- Joins a robot's forearm to the output of its roll reducer, and turns with it by ±180°.
- Datum: the reducer's output face, on the roll axis; forward is toward the wrist.
- Reducer output: 62 mm pilot, eight M4 threads and one 3 mm pin on a 46 mm circle. The screws go in from the front.
- A fixed housing, 134 mm across, ends 3 mm behind the datum.
- Forearm: its neck seats 102 mm forward, with a 56 mm spigot 4 mm long, four M6 screws on 48 × 62 mm, and a 6 mm pin 39.2 mm to one side.
- A guard tube for the wires is pressed into a 21 mm hole on the axis.
- A 4 mm gauge pin from the elbow behind that housing, at 71.5 mm radius on the 6 mm pin's side, sets zero.
- Load: about 60 N m of bending at rest, twice that when moving; 56 N m of torque.
- The reducer's grease must stay in. Weight loads two motors.
- 300 a year.

Eight screws must be driven from inside, so the part is a hollow drum with a wall at the reducer and an open neck. The neck's 56 mm bore centres the forearm and also lets the M4 heads through: on their 46 mm circle they reach 53 mm.

I cast it in sand from A356 in T6, round a core that leaves through the neck. Apart from a thicker crown on top, the drum is 134 mm across with 8 mm side walls. At 120 N m they see little more than 1 MPa, so casting sets their thickness, not load.

The reducer wall is 10.5 mm thick where the screws clamp, and it holds the reamed tube seat. An O-ring step in its face keeps the grease in. The neck flange is 19 mm thick, enough for M6 threads 14 mm deep.

The rim reaches 2 mm behind the output face and so runs 1 mm clear of the housing. A side pad, out to 77 mm, takes the gauge pin's hole. Both ends are cast with 3 mm of stock and milled.

The part in FreeCAD (millimetres):

```python
"""Forearm root. The origin is on the roll axis, 200 behind the reducer's output face, which lies at x = -200; forward is -x and up is +z."""

import math
import FreeCAD as App
import Part
from FreeCAD import Vector

STOCK = 3
LEAD = 0.5
DOWEL_L = {3: 8, 6: 16}
ZERO_PIN = 4  # with an axis at zero, a gauge pin of this size enters a reamed hole in both its links
PITCH = {6: 1}
CLEARANCE = {4: 4.5}
ROLL_SEAM = -197
ROLL_RING_D = 134
ROOT = [(ROLL_RING_D, ROLL_SEAM - 1 + STOCK), (ROLL_RING_D, -294, 22), (100, -300), (98, -305)]
ROOT_CROWN, ROOT_CROWN_Z = [(151, ROLL_SEAM - 1 + STOCK), (148.5, -274, 40), (110, -294)], 27
ROOT_ROOM = [(50, -330), (50, -283), (100, -283), (118, -270), (118, -218), (110, -212)]
ROOT_PAD, ROOT_KEEL = ((-205, 0), (20, 42), 77), ((-220, -64), (50, 20), 16)
NECK_X = -302
NECK_SPIGOT = 56
NECK_SCREWS = (48, 62)
ROLL_ZERO = (71.5, 180)

# hollow strain wave, size 20
ROLL_GEAR_OUTPUT, ROLL_GEAR_FACE = 62, 19
ROLL_GEAR_OUT_CIRCLE, ROLL_GEAR_OUT_SCREWS = 46, 8
ROLL_SEAT = -181
ROLL_RING, RING_SEAT = (30, 1), 0.75  # O-ring under the output: bore, cord; seat depth in cords
ROLL_TUBE_SEAT = 21
ROOT_WALL = 10.5


def polar(radius, angle):
    return radius * math.cos(math.radians(angle)), radius * math.sin(math.radians(angle))


def lathe(points, centre=(0, 0)):
    """Revolves points (diameter, x) or (diameter, x, radius) about an axis along x; the row is closed along the axis."""
    rim = [(Vector(x, d / 2, 0), radius[0] if radius else 0) for d, x, *radius in points]
    rim += [(Vector(points[-1][1], 0, 0), 0), (Vector(points[0][1], 0, 0), 0)]
    edges = []
    last = rim[-1][0]
    for k, (p, radius) in enumerate(rim):
        if radius:
            to_a = (rim[k - 1][0] - p).normalize()
            to_b = (rim[k + 1][0] - p).normalize()
            half = to_a.getAngle(to_b) / 2
            reach = radius / math.tan(half)
            start, end = p + to_a * reach, p + to_b * reach
            middle = p + (to_a + to_b).normalize() * (radius / math.sin(half) - radius)
            edges.append(Part.LineSegment(last, start).toShape())
            edges.append(Part.Arc(start, middle, end).toShape())
            last = end
        else:
            edges.append(Part.LineSegment(last, p).toShape())
            last = p
    solid = Part.Face(Part.Wire(edges)).revolve(Vector(0, 0, 0), Vector(1, 0, 0), 360)
    return solid.translated(Vector(0, *centre))


def drafted(place, size, reach, draft=1):
    """A block from y = 0 to reach that narrows toward its end; place and size are in x and z."""
    inset = reach * math.tan(math.radians(draft))
    x0, x1 = place[0] - size[0] / 2, place[0] + size[0] / 2
    z0, z1 = place[1] - size[1] / 2, place[1] + size[1] / 2
    return Part.makeWedge(x0, 0, z0, z0 + inset, x0 + inset, x1, reach, z1, z1 - inset, x1 - inset)


def drill(d, start, end, centre=(0, 0)):
    return Part.makeCylinder(d / 2, end - start, Vector(start, *centre), Vector(1, 0, 0))


def bore(way, d, mouth, depth):
    """A fit, with a lead-in; way is 1 if it opens toward +x, and -1 toward -x."""
    return lathe([(d, mouth - way * depth), (d, mouth - way * LEAD), (d + 2 * LEAD, mouth)])


def ream(way, d, mouth, depth, centre=(0, 0)):
    floor = mouth - way * depth
    return lathe([(d - 0.2, floor - way), (d - 0.2, floor), (d, floor), (d, mouth - way * LEAD), (d + 2 * LEAD, mouth)], centre)


def tap(way, d, mouth, depth, centre):
    pitch = PITCH[d]
    floor = mouth - way * depth
    return lathe([(d - pitch, floor - way * 2.5 * pitch), (d - pitch, floor), (d, floor), (d, mouth)], centre)


ROLL_OUTPUT = ROLL_SEAT - ROLL_GEAR_FACE


def forearm_root_skin():
    crown = lathe(ROOT_CROWN).common(Part.makeBox(140, 200, 100, Vector(-320, -100, ROOT_CROWN_Z)))
    blocks = []
    for place, size, reach in (ROOT_PAD, ROOT_KEEL):
        block = drafted(place, size, reach)
        blocks += [block, block.mirror(Vector(0, 0, 0), Vector(0, 1, 0))]
    return lathe(ROOT).multiFuse([crown] + blocks).removeSplitter()


def forearm_root_room():
    return lathe(ROOT_ROOM)


skin = forearm_root_skin()
room = forearm_root_room()

# the roll joint's end
ring_d, cord = ROLL_RING
cuts = [
    Part.makeBox(STOCK, 165, 165, Vector(ROLL_SEAM - 1, -82.5, -82.5)),
    bore(1, ROLL_GEAR_OUTPUT, ROLL_SEAM - 1, ROLL_SEAM - 1 - ROLL_OUTPUT),
    drill(ring_d + 2.7 * cord, ROLL_OUTPUT - RING_SEAT * cord, ROLL_OUTPUT),
    ream(1, ROLL_TUBE_SEAT, ROLL_OUTPUT, 14),
]
for k in range(ROLL_GEAR_OUT_SCREWS):
    place = polar(ROLL_GEAR_OUT_CIRCLE / 2, 360 * k / ROLL_GEAR_OUT_SCREWS)
    cuts.append(drill(CLEARANCE[4], ROLL_OUTPUT - ROOT_WALL - 1, ROLL_OUTPUT, place))
cuts.append(ream(1, 3, ROLL_OUTPUT, DOWEL_L[3] / 2 + LEAD, polar(ROLL_GEAR_OUT_CIRCLE / 2, -180 / ROLL_GEAR_OUT_SCREWS)))
cuts.append(ream(1, ZERO_PIN, ROLL_SEAM - 1, 18, polar(*ROLL_ZERO)))

# the neck's end
cuts += [
    Part.makeBox(STOCK, 110, 110, Vector(NECK_X - STOCK, -55, -55)),
    bore(-1, NECK_SPIGOT, NECK_X, 20),
    drill(NECK_SPIGOT - 1, ROLL_OUTPUT - ROOT_WALL - 2, ROLL_OUTPUT - ROOT_WALL),
    ream(-1, 6, NECK_X, DOWEL_L[6] / 2 + LEAD, (-math.hypot(*NECK_SCREWS) / 2, 0)),
]
for a, b in ((-1, -1), (1, -1), (1, 1), (-1, 1)):
    cuts.append(tap(-1, 6, NECK_X, 12 + 2 * PITCH[6], (a * NECK_SCREWS[0] / 2, b * NECK_SCREWS[1] / 2)))

casting = skin.cut(room)
for tool in cuts:
    casting = casting.cut(tool)

result = casting.removeSplitter()
Part.show(result)
```
